The twelve coils of a fan motor, each 120 turns of 0.67 mm enamelled wire, are needle-wound on a stator core and must be kept off its edges and held in place at both ends, where the winding may reach 150 °C. The core is 112 mm across; with its epoxy coat the teeth are 8.6 mm wide between 33.3 and 51.7 mm radius, the slots have 3 mm mouths, and each end face has three 2.5 mm holes, 120° apart in line with teeth, at 30.8 mm radius. Measured from that face, slot wedges stand out 9 mm and a wiring ring rests 11 mm up on the rear part, with 7.6 mm keys reaching down between the teeth at 52.8 to 54.3 mm radius; magnets turn outside at 56.8 mm radius, a fixed tube inside is up to 57.5 mm across, and 40,000 parts are needed a year.

The part has to carry tight wire round the ends of the teeth, next to a hot winding. It is injection-moulded in PA6-GF30 V0: the glass keeps it stiff, and the grade is flame-retardant.

A 3 mm plate repeats the outline of the coated core, with teeth 8.6 mm wide. The wire therefore bends over plastic and not over thin epoxy on a steel edge, and needle and wedges still pass. Tight wire bent over a sharp edge of glass-filled plastic can damage its enamel, so both long edges of each tooth, on the side away from the core, are rounded to 0.7 mm, about the wire's own diameter.

An 8 mm collar inside and twelve lugs outside, 20 mm wide, stop the turns from sliding toward the tube or the magnets. Their tops lie 11 mm from the core and seat the wiring ring. The lugs leave about 8 mm between them for its keys.

Three 2.2 mm pegs locate the plate with 0.3 mm of play. They are 120° apart, so the same part turned over fits the other end and one mould serves both. Collar, lugs and pegs taper for release.

The model, in CadQuery:

```python
"""Insulator. An end plate that lifts the wire over the edges of the coated core; z = 0 lies on the core's end face."""

import math
import cadquery as cq

teeth = 12
core_r = 56
yoke_x, shoe_x, tooth_w, slot_mouth = 33, 52, 8, 3
shell_end, shell_collar, peg_r, peg_d, peg_play = 3, 8, 30.8, 2.5, 0.3
core_coat = 0.3  # fluid-bed epoxy, seamless over slots, shoes and end faces: it insulates the winding from the steel
edge_r = 0.7  # on the teeth, about the wire's diameter, to spare its enamel


def polar(r, angle):
    return r * math.cos(math.radians(angle)), r * math.sin(math.radians(angle))


pegs = [polar(peg_r, k * 120) for k in range(3)]


def around(body, start=0):
    """One copy of a solid per tooth, turned about z."""
    return (
        cq.Workplane("XY")
        .polarArray(0, start, 360, teeth)
        .eachpoint(lambda loc: body.val().moved(loc))
    )


def slot_side(inset=0):
    """Half of the slot between two teeth, about x: its root, two corners and its tip."""
    c, s = polar(1, 180 / teeth)
    ends = (yoke_x + inset, shoe_x - inset)
    y = tooth_w / 2 + inset
    corners = [(x * c + y * s, y * c - x * s) for x in ends]
    root, tip = ((x / c, 0) for x in ends)
    return root, *corners, tip


def slot_plan(inset=0):
    root, *corners, tip = slot_side(inset)
    return [root, *corners, tip, *[(x, -y) for x, y in corners[::-1]]]


top = shell_end + shell_collar

slot = (
    cq.Workplane("XY")
    .polyline(slot_plan(core_coat))
    .close()
    .extrude(shell_end)
    .union(cq.Workplane("XY").center(shoe_x, 0).rect(12, slot_mouth).extrude(shell_end))
)

side, bow = tooth_w / 2 + core_coat, polar(edge_r, 45)[0]

tooth_edge = (  # what the rounding takes off one long edge of a tooth
    cq.Workplane("YZ", origin=(yoke_x + core_coat, 0, 0))
    .moveTo(side, shell_end - edge_r)
    .threePointArc((side - edge_r + bow, shell_end - edge_r + bow), (side - edge_r, shell_end))
    .lineTo(side, shell_end)
    .close()
    .extrude(shoe_x - yoke_x - 2 * core_coat)
)

collar = (
    cq.Workplane("XZ")
    .polyline([(yoke_x - 2.2, shell_end), (yoke_x, shell_end), (yoke_x - 0.2, top), (yoke_x - 2, top)])
    .close()
    .revolve(360, (0, 0, 0), (0, 1, 0))
)

wall = (
    cq.Workplane("XY", origin=(shoe_x + 1.2, 0, shell_end))
    .placeSketch(cq.Sketch().rect(2, 20).vertices().fillet(0.5))
    .extrude(shell_collar, taper=1)
)

posts = cq.Workplane("XY").pushPoints(pegs).circle((peg_d - peg_play) / 2).extrude(-3, taper=1)

result = (
    cq.Workplane("XY")
    .circle(core_r - 0.5)
    .circle(peg_r - 1.5)
    .extrude(shell_end)
    .cut(around(slot, 180 / teeth))
    .cut(around(tooth_edge))
    .cut(around(tooth_edge.mirror("XZ")))
    .union(collar)
    .union(around(wall))
    .union(posts)
)
```
